Between hip and ankle of a small walking robot, this part carries the ankle's servo. Datum: the ankle axis, y rearward, z up. The body's underside is at z = 30.7. A hip horn (hub 7 mm, blade reaching 12 mm, far face at z = 28) turns the part about z and is held by a 2 mm screw from below. The ankle servo, 22.5 × 12.1 mm, has its shaft to the rear: gear tower's end at y = 18, upper tab's rear face at y = 9.7, tab hole at z = 19.35. Its lead, with a plug of 8.1 × 5.1 mm, must pass up into the body. The foot turns ±90°; its front upright spans y = −24 to −19 and has a 4.6 mm bore on the axis, and its rear upright starts at y = 20.5. The bore may carry 3.2 N. Indoors; 800 a year.

I wrap the servo in a channel, 16 mm wide with 1.75 mm sides, open at the bottom and rear so that foot and servo slide in together. It ends at y = 15.3, which leaves room to bring the foot in 4.4 mm forward and then back onto the peg.

It is PLA, printed on its closed end. The layers then run along the 4 mm peg, which reaches 4.3 mm into the foot's front upright. With 3.2 N at its tip the peg sees 3.2 × 5.3 / 6.28 = 2.7 MPa.

The top plate is 4.5 mm thick: 2 for the horn's pocket, 1.3 under the screw's head, 1.2 of recess. One tab screw holds the servo; its driver passes a 3.6 mm hole in the front wall. The lead's way through the top slants by 12°, so the plug goes up in one straight push. A rib at each side keeps the lead out of the driver's line, whichever side it runs on.

The part in FreeCAD (millimetres):

```python
"""Leg."""

import math

import FreeCAD as App
import Part
from FreeCAD import Vector

LEFT, RIGHT = 1, -1
SIDES = {LEFT: "left", RIGHT: "right"}
PLAY, CLEAR, LEAD_IN = 0.2, 0.55, 0.3
TAB_PILOT_D = 1.35
PASSAGE_D = 2.4
RECESS_D = 4.4
SCREW_WEB = 1.3
SERVO_L = 22.5
SERVO_W = 12.1
SERVO_NEAR = 5.9
SERVO_FAR = SERVO_L - SERVO_NEAR
SERVO_MID = SERVO_L / 2 - SERVO_NEAR
TAB_PITCH = 28
TAB_SEAT = 8.3
TAB_HOLES = (SERVO_MID - TAB_PITCH / 2, SERVO_MID + TAB_PITCH / 2)
HORN_HUB_D = 7
HORN_L = 12
HORN_TIP_W = 4.4
HORN_TOP = 4.5
HORN_POCKET = 2
HORN_FACE = HORN_TOP - HORN_POCKET
PEG_D = 4
PEG_SHORT = 0.7
PEG_GAP = 1  # before the foot's front upright: it takes up the scatter of three printed lengths (0.2 each) and of servo and horn (0.3)
LIMB_W, LIMB_OPEN, LIMB_END, LIMB_EDGE_R = 16, 9, 30, 1.2
LIMB_WALL, LIMB_PLATE = 1.8, 4.5
LIMB_WINDOW_W, LIMB_WINDOW_Y, LIMB_WINDOW_Z, DRIVER_HOLE_D = 16, 13.5, 18, 3.6
LEG_FRONT, LEG_REAR, TIE_HOLE_D, TIE_HOLE_AT = -18, 15.3, 3, (9, 23)
LEG_WAY_Y, LEG_WAY_Z, LEG_WAY_SLANT = (5, 12), 22.3, 12
LEAD_SLOT, LEAD_RIB_T, LEAD_RIB_END = 1.6, 1.2, -7
LUG_T = 5
UPRIGHT_Y = 20.5
LEG_TOWER_Y = UPRIGHT_Y - HORN_FACE

FRONTWARD, REARWARD, DOWN = Vector(0, -1, 0), Vector(0, 1, 0), Vector(0, 0, -1)


def block(xs, ys, zs):
    """A box between two limits on each axis."""
    sizes = [b - a for a, b in (xs, ys, zs)]
    return Part.makeBox(*sizes, Vector(xs[0], ys[0], zs[0]))


def about(middle, size):
    return middle - size / 2, middle + size / 2


def prism(points, along):
    """A straight-sided profile, extruded."""
    return Part.Face(Part.makePolygon(points + points[:1])).extrude(along)


def lead_in_hole(origin, direction, d, depth):
    """A hole from the origin along the direction, with a chamfered mouth."""
    hole = Part.makeCylinder(d / 2, depth, origin, direction)
    return hole.fuse(Part.makeCone(d / 2 + LEAD_IN, d / 2, LEAD_IN, origin, direction))


def screw_seat(part, z, depth):
    """Passage and head recess of a screw whose head bears SCREW_WEB below z."""
    part = part.cut(Part.makeCylinder(PASSAGE_D / 2, SCREW_WEB, Vector(0, 0, z), DOWN))
    return part.cut(Part.makeCylinder(RECESS_D / 2, depth - SCREW_WEB, Vector(0, 0, z - SCREW_WEB), DOWN))


def horn_seat(part, z, thickness):
    """The pocket that keys a horn in a wall of that thickness, and the seat of its centre screw."""
    root, tip = HORN_HUB_D * 0.4 + PLAY, HORN_TIP_W / 2 + PLAY
    end = -HORN_L - PLAY
    blade = prism(
        [Vector(-root, 0, z), Vector(-tip, end, z), Vector(tip, end, z), Vector(root, 0, z)],
        DOWN * HORN_POCKET,
    )
    hub = Part.makeCylinder(HORN_HUB_D / 2 + PLAY, HORN_POCKET, Vector(0, 0, z), DOWN)
    part = part.cut(hub.fuse(blade))
    part = part.cut(
        Part.makeCone(HORN_HUB_D / 2 + PLAY + LEAD_IN, HORN_HUB_D / 2, LEAD_IN + PLAY, Vector(0, 0, z), DOWN)
    )
    return screw_seat(part, z - HORN_POCKET, thickness - HORN_POCKET)


def channel(front, rear, tower_y, peg_l):
    """A channel round the ankle's servo, open at the pivot's end and at the rear, with the peg in front."""
    inside = about(0, SERVO_W + 2 * PLAY)
    seat, ceiling = tower_y - TAB_SEAT, LIMB_END - LIMB_PLATE
    limb = block(about(0, LIMB_W), (front, rear), (-LIMB_OPEN, LIMB_END))
    limb = limb.makeFillet(LIMB_EDGE_R, [e for e in limb.Edges if e.CenterOfMass.z > -LIMB_OPEN + 1])
    limb = limb.cut(block(inside, (front + LIMB_WALL, rear), (-LIMB_OPEN, SERVO_FAR + PLAY)))
    limb = limb.cut(block(inside, (front + LIMB_WALL, seat), (0, ceiling))).removeSplitter()
    mouth = [
        e for e in limb.Edges
        if e.CenterOfMass.z < -LIMB_OPEN + 0.01
        and e.BoundBox.XLength < 0.01
        and abs(e.CenterOfMass.x) < LIMB_W / 2 - 1
    ]
    limb = limb.makeChamfer(LEAD_IN, mouth)

    # The side windows are round toward the pivot and end flush with the end plate
    y, r = front + LIMB_WINDOW_Y, LIMB_WINDOW_W / 2
    a, b = Vector(-LIMB_W, y - r, LIMB_WINDOW_Z), Vector(-LIMB_W, y + r, LIMB_WINDOW_Z)
    c, d = Vector(-LIMB_W, y + r, ceiling), Vector(-LIMB_W, y - r, ceiling)
    outline = Part.Wire([
        Part.Arc(a, Vector(-LIMB_W, y, LIMB_WINDOW_Z - r), b).toShape(),
        Part.LineSegment(b, c).toShape(),
        Part.LineSegment(c, d).toShape(),
        Part.LineSegment(d, a).toShape(),
    ])
    window = Part.Face(outline).extrude(Vector(2 * LIMB_W, 0, 0))
    corners = [e for e in window.Edges if e.CenterOfMass.z > ceiling - 0.01 and e.BoundBox.YLength < 0.01]
    limb = limb.cut(window.makeFillet(1, corners))

    # The tab screw's pilot, and in line with it the hole for the driver
    limb = limb.cut(lead_in_hole(Vector(0, seat, TAB_HOLES[1]), REARWARD, TAB_PILOT_D, rear - seat))
    limb = limb.cut(Part.makeCylinder(DRIVER_HOLE_D / 2, LIMB_WALL, Vector(0, front, TAB_HOLES[1]), REARWARD))

    peg = Part.makeCylinder(PEG_D / 2, peg_l, Vector(0, front, 0), FRONTWARD)
    peg = peg.makeChamfer(LEAD_IN, [e for e in peg.Edges if e.CenterOfMass.y < front - peg_l + 0.01])
    return limb.fuse(peg).removeSplitter()


leg = channel(LEG_FRONT, LEG_REAR, LEG_TOWER_Y, PEG_GAP + LUG_T - PEG_SHORT)
leg = horn_seat(leg, LIMB_END, LIMB_PLATE)

# The way for the ankle's lead slants, so that its plug passes in one straight push with the leg on the hip
wall, (near, far) = SERVO_W / 2 + PLAY, LEG_WAY_Y
lean = (LIMB_END - LEG_WAY_Z) * math.tan(math.radians(LEG_WAY_SLANT))
way = prism(
    [
        Vector(-wall, near - lean, LEG_WAY_Z),
        Vector(-wall, far, LEG_WAY_Z),
        Vector(-wall, far, LIMB_END),
        Vector(-wall, near, LIMB_END),
    ],
    Vector(2 * wall, 0, 0),
)
leg = leg.cut(way)
for side in SIDES:
    # A rib keeps that lead against the side wall, out of the driver's line
    rib = side * (wall - LEAD_SLOT - LEAD_RIB_T / 2)
    leg = leg.fuse(
        block(about(rib, LEAD_RIB_T), (LEG_FRONT + LIMB_WALL, LEAD_RIB_END), (SERVO_FAR + CLEAR, LIMB_END - LIMB_PLATE))
    )
    leg = leg.cut(
        Part.makeCylinder(
            TIE_HOLE_D / 2, (LIMB_W - SERVO_W) / 2, Vector(side * LIMB_W / 2, *TIE_HOLE_AT), Vector(-side, 0, 0)
        )
    )

result = leg.removeSplitter()
Part.show(result)
```
